A gas-loaded cylinder balances a robot's arm and always pulls. This piece joins its barrel to the eye that pivots on the column.

Distances run along the cylinder from the centre of the eye's pin. The eye's neck ends at 98 mm; it is 60 mm thick and 100 wide, with both corners of its end cut back by 20 mm. The barrel starts at 116 mm. It is 100 mm outside, 80 inside, of weldable steel. The piston comes no nearer than 200 mm, and a breather opens into the barrel at 146 mm, so the space behind the piston has no pressure.

The pull is 76 to 96 kN and changes with every arm movement for the life of the robot. Both joints are permanent, and the barrel has to end up in line with the eye. 300 cylinders a year.

Since both neighbours are joined for good, the foot is S355, which welds well. Against the eye's 60 mm neck it needs preheating to about 100 °C and a low-hydrogen filler, because so much cold steel chills the weld and can crack it. It is turned from bar as a solid disc of 100 mm diameter, flush with the barrel.

The load changes constantly, so the barrel's weld should go through the wall. The foot's edge is turned to a 30° bevel, which makes half of a 60° V with a matching bevel on the barrel. The weld's section is π(50² − 41²) = 2,573 mm², and 96 kN puts 37 N/mm² on it.

A spigot of 79.7 mm enters the barrel by 8 mm. It centres the barrel before welding, and backs the root so that the weld pool does not fall through. It ends at 124 mm, short of the breather and far from the piston.

The other face is flat, with a 0.5 mm edge, and meets the eye's neck squarely. The disc has no bore.

CAD program (build123d, mm):

```python
"""Cylinder foot."""

import math
from build123d import *

HOME = Location()
CUT = Mode.SUBTRACT
PITCH = {3: 0.5, 4: 0.7, 5: 0.8, 6: 1, 8: 1.25, 10: 1.5, 12: 1.75, 16: 2, 20: 2.5, 24: 3}
CORE = {3: 2.5, 4: 3.3, 5: 4.2, 6: 5, 8: 6.8, 10: 8.5, 12: 10.2, 16: 14, 20: 17.5, 24: 21}
EYE_NECK = 98
WELD_ROOT = 1
WELD_ANGLE = 30
BARREL_D = 100
BARREL_BORE = 80


def broken(points):
    """An outline in which each corner with a third number has a chamfer of that size."""
    out = []
    for k, (a, b, *size) in enumerate(points):
        for other in (points[k - 1], points[(k + 1) % len(points)]) if size else ():
            share = size[0] / math.dist((a, b), other[:2])
            out.append((a + (other[0] - a) * share, b + (other[1] - b) * share))
        if not size:
            out.append((a, b))
    return out


def outline(points, plane=Plane.XY):
    with BuildSketch() as sketch:
        Polygon(*broken(points), align=None)
    face = sketch.sketch.face()
    return plane * (face if face.normal_at().Z > 0 else -face)


def half_section(points):
    """The half section (radius, z) of a turned piece."""
    return outline(points, Plane.XZ)


def band(inner, outer, low, high, edge=None):
    """Half section of a plain ring, from its diameters."""
    edge = (edge,) if edge else ()
    return [(inner / 2, low, *(edge if inner else ())), (outer / 2, low, *edge), (outer / 2, high, *edge), (inner / 2, high, *(edge if inner else ()))]


def round_body(points, at=HOME):
    return at * Solid.revolve(half_section(points), 360, Axis.Z)


def pilot_hole(hole):
    """Diameter and full depth of the drill that goes in first."""
    if hole.kind == "tap":
        return CORE[hole.d] if hole.pitch == PITCH.get(hole.d) else hole.d - hole.pitch, hole.depth + 2.5 * hole.pitch
    return (hole.d - 0.25, hole.depth + hole.beyond) if hole.kind == "ream" else (hole.d, hole.depth)


def drill(*holes):
    """Takes holes out of the piece that is being built."""
    tools = []
    for hole in holes:
        core, deep = pilot_hole(hole)
        if hole.kind == "spot face":
            shape = band(0, hole.d, 0, hole.depth)
        elif hole.through:
            shape = band(0, hole.d, -hole.depth, 0)
        else:
            step = [(hole.d / 2, -hole.depth), (core / 2, -hole.depth)] if core < hole.d else []
            shape = list(dict.fromkeys([(0, 0), (hole.d / 2, 0), *step, (core / 2, -deep), (0, -deep - core / 2 / math.tan(math.radians(59)))]))
        tool = round_body(shape)
        tools += [place * tool for place in hole.places]
    add(tools, mode=CUT)


BARREL_FROM, WELD_R = EYE_NECK + 18, BARREL_BORE / 2 + WELD_ROOT
WELD_BEVEL = (BARREL_D / 2 - WELD_R) * math.tan(math.radians(WELD_ANGLE))
CYLINDER_FOOT_SHAPE = [(0, EYE_NECK), (BARREL_D / 2, EYE_NECK, 0.5), (BARREL_D / 2, BARREL_FROM - WELD_BEVEL), (WELD_R, BARREL_FROM), (BARREL_BORE / 2 - 0.15, BARREL_FROM), (BARREL_BORE / 2 - 0.15, BARREL_FROM + 8, 1), (0, BARREL_FROM + 8)]


def turned(shape, *holes):
    """A turned piece with its holes."""
    with BuildPart() as piece:
        revolve(half_section(shape))
        if holes:
            drill(*holes)
    return piece.part


result = turned(CYLINDER_FOOT_SHAPE)
```
